Each wheel upright of a rover has a plate on either side that links it to two suspension arms. This is the plate for one side. Datum: the axle, at the upright's outer face; x is outwards, y up, in mm.
- Pivot pins, 7.94 across, at (-21.9, -58.6) and (-51.2, 49.3). They must not turn or slide.
- The upright's rib, x -26 to -14 and y -51 to 53, has M5 threads at (-20, 25) and (-20, -29), and 4 mm dowels at (-20, ±42) that stand 4 out.
- The upright's shoulder is at x = -14.
- Between rib and arm bush there are 9.75, of which 0.25 is running play.
- Load: up to about 1.8 kN at a pin, in the plate's plane, when a wheel hits a kerb.
- Both plates' pivot bores must stand in line.
- 120 a year.

The bores' positions matter more than strength. The plate is milled from 6061 to 9.5 mm on both faces, which leaves the 0.25 mm of play, and its pivot bores and dowel hole are reamed in one set-up.

The upper dowel sits in a close round hole. The lower one sits in a slot 5 mm long, upright, which fixes the angle but forgives a small error in the dowels' spacing. Both seats are 5 mm deep for dowels that stand 4 mm out. The outer edge stays 0.3 mm off the upright's shoulder, so only the dowels locate the plate.

Lobes of 9 mm radius surround the 8 mm pivot bores. An M4 thread runs into each bore from the lobe's edge, for a set screw that holds the pin. The pin presses with 1800 / (8 x 9.5) = 24 MPa, light for this alloy. An arc joins the two lobes on the inner side, and two 5.5 mm holes take the screws.

The part in FreeCAD (millimetres):

```python
"""Cheek."""

import math
import FreeCAD as App
import Part
from FreeCAD import Vector

CLEAR = {3: 3.4, 4: 4.5, 5: 5.5, 6: 6.6, 8: 9}
FIT = 0.04  # play of the second dowel across its slot
TYRE_D = 260
AXLE_Z = TYRE_D / 2
RAIL_LOW = 130
RAIL_HIGH = 230
PIVOT_X = 60
LOWER_L, LOWER_DROP, UPPER_L, UPPER_DROP = 150, 23, 120, 25
PIN_BORE = 8
UPRIGHT_X = 220
UPRIGHT_T = 14
UPRIGHT_TOP = 53
UPRIGHT_FOOT = -51
RIB_H = 12
CHEEK_T = 9.5
CHEEK_SCREWS = (25, -29)
CHEEK_LOBE = 9
CHEEK_DOWELS, CHEEK_DOWEL, CHEEK_DOWEL_PLAY = (42, -42), 4, 0.02  # they bring the pivot bores of both cheeks in line
CHEEK_SLOT, CHEEK_GAP, CHEEK_CORNER = 5, 0.3, 5  # the second dowel lies in a slot, and the cheek's edge stands clear of the upright's shoulder
CHEEK_ARCH = ((-53, 41), (-37, 11), (-30, -28))  # from the upright's outer face and the axle
DOWEL_L = 8
Y = Vector(0, 1, 0)
Z = Vector(0, 0, 1)
SIDES = (-1, 1)


def on_arm(z, drop, along):
    """A point of an arm whose inner pivot is at height z, and which hangs by the angle drop."""
    return Vector(PIVOT_X, 0, z) + App.Rotation(Y, drop).multVec(Vector(along, 0, 0))


LOWER_BALL, UPPER_BALL = on_arm(RAIL_LOW, LOWER_DROP, LOWER_L), on_arm(RAIL_HIGH, UPPER_DROP, UPPER_L)

CHEEK_SCREW_AT = -UPRIGHT_T - RIB_H / 2
CHEEK_PIVOTS = [Vector(p.x - UPRIGHT_X, p.z - AXLE_Z, 0) for p in (LOWER_BALL, UPPER_BALL)]
CHEEK_SEAT_L = DOWEL_L / 2 + 1


def leave_lobe(centre, start, end):
    """The point where the line from start, on the lobe's circle, to end leaves the lobe."""
    way = (end - start).normalize()
    return start + way * (2 * (centre - start).dot(way))


def cheek_plan():
    low, top = CHEEK_PIVOTS
    edge = -UPRIGHT_T - CHEEK_GAP
    foot, shoulder = Vector(edge, UPRIGHT_FOOT, 0), Vector(edge, UPRIGHT_TOP, 0)
    arch_top, arch_mid, arch_end = [Vector(x, y, 0) for x, y in CHEEK_ARCH]

    low_left = leave_lobe(low, low - Vector(CHEEK_LOBE, 0, 0), arch_end)
    low_right = leave_lobe(low, low + Vector(CHEEK_LOBE, 0, 0), foot)
    top_right = leave_lobe(top, top + Vector(0, CHEEK_LOBE, 0), shoulder)

    # the rounded corner between the upper lobe and the arch
    arch = Part.Arc(arch_top, arch_mid, arch_end).toShape().Curve
    centre, radius = arch.Center, arch.Radius
    to_arch = centre - top
    dist = to_arch.Length
    to_arch.normalize()
    reach = CHEEK_LOBE + CHEEK_CORNER
    along = (dist**2 + reach**2 - (radius - CHEEK_CORNER)**2) / (2 * dist)
    across = math.sqrt(reach**2 - along**2)
    corner = top + to_arch * along + Z.cross(to_arch) * across
    on_lobe = top + (corner - top) * (CHEEK_LOBE / reach)
    on_arch = centre + (corner - centre) * (radius / (radius - CHEEK_CORNER))
    corner_mid = corner + (on_lobe + on_arch - corner * 2).normalize() * CHEEK_CORNER

    curves = [
        Part.LineSegment(arch_end, low_left),
        Part.Arc(low_left, low - Vector(0, CHEEK_LOBE, 0), low_right),
        Part.LineSegment(low_right, foot),
        Part.LineSegment(foot, shoulder),
        Part.LineSegment(shoulder, top_right),
        Part.Arc(top_right, top - Vector(CHEEK_LOBE, 0, 0), on_lobe),
        Part.Arc(on_lobe, corner_mid, on_arch),
        Part.Arc(on_arch, arch_mid, arch_end),
    ]
    return Part.Face(Part.Wire([c.toShape() for c in curves]))


def dowel_slot():
    r = (CHEEK_DOWEL + FIT) / 2
    h = CHEEK_SLOT / 2 - r
    curves = [
        Part.LineSegment(Vector(r, -h, 0), Vector(r, h, 0)),
        Part.Arc(Vector(r, h, 0), Vector(0, h + r, 0), Vector(-r, h, 0)),
        Part.LineSegment(Vector(-r, h, 0), Vector(-r, -h, 0)),
        Part.Arc(Vector(-r, -h, 0), Vector(0, -h - r, 0), Vector(r, -h, 0)),
    ]
    slot = Part.Face(Part.Wire([c.toShape() for c in curves])).extrude(Z * CHEEK_SEAT_L)
    return slot.translated(Vector(CHEEK_SCREW_AT, CHEEK_DOWELS[1], 0))


cheek = cheek_plan().extrude(Z * CHEEK_T)
cheek = cheek.cut(dowel_slot())

# pivot bores and screw holes
for p in CHEEK_PIVOTS:
    cheek = cheek.cut(Part.makeCylinder(PIN_BORE / 2, CHEEK_T + 2, p - Z))
for y in CHEEK_SCREWS:
    cheek = cheek.cut(Part.makeCylinder(CLEAR[5] / 2, CHEEK_T + 2, Vector(CHEEK_SCREW_AT, y, -1)))

# reamed seat of the first dowel, which ends in the drill's point
ream = CHEEK_DOWEL + CHEEK_DOWEL_PLAY
core = round(ream - 0.2, 1)
seat = Vector(CHEEK_SCREW_AT, CHEEK_DOWELS[0], 0)
cheek = cheek.cut(Part.makeCylinder(ream / 2, CHEEK_SEAT_L, seat))
cheek = cheek.cut(Part.makeCone(core / 2, 0, 0.3 * core, seat + Z * CHEEK_SEAT_L))

# M4 set screws, from the lobes into the pivot bores
set_depth = CHEEK_LOBE - PIN_BORE / 2 + 1
for p, s in zip(CHEEK_PIVOTS, SIDES):
    mouth = p + Vector(0, s * (CHEEK_LOBE + 1), CHEEK_T / 2)
    cheek = cheek.cut(Part.makeCylinder(4 / 2, set_depth + 1, mouth, Y * -s))

result = cheek
Part.show(result)
```
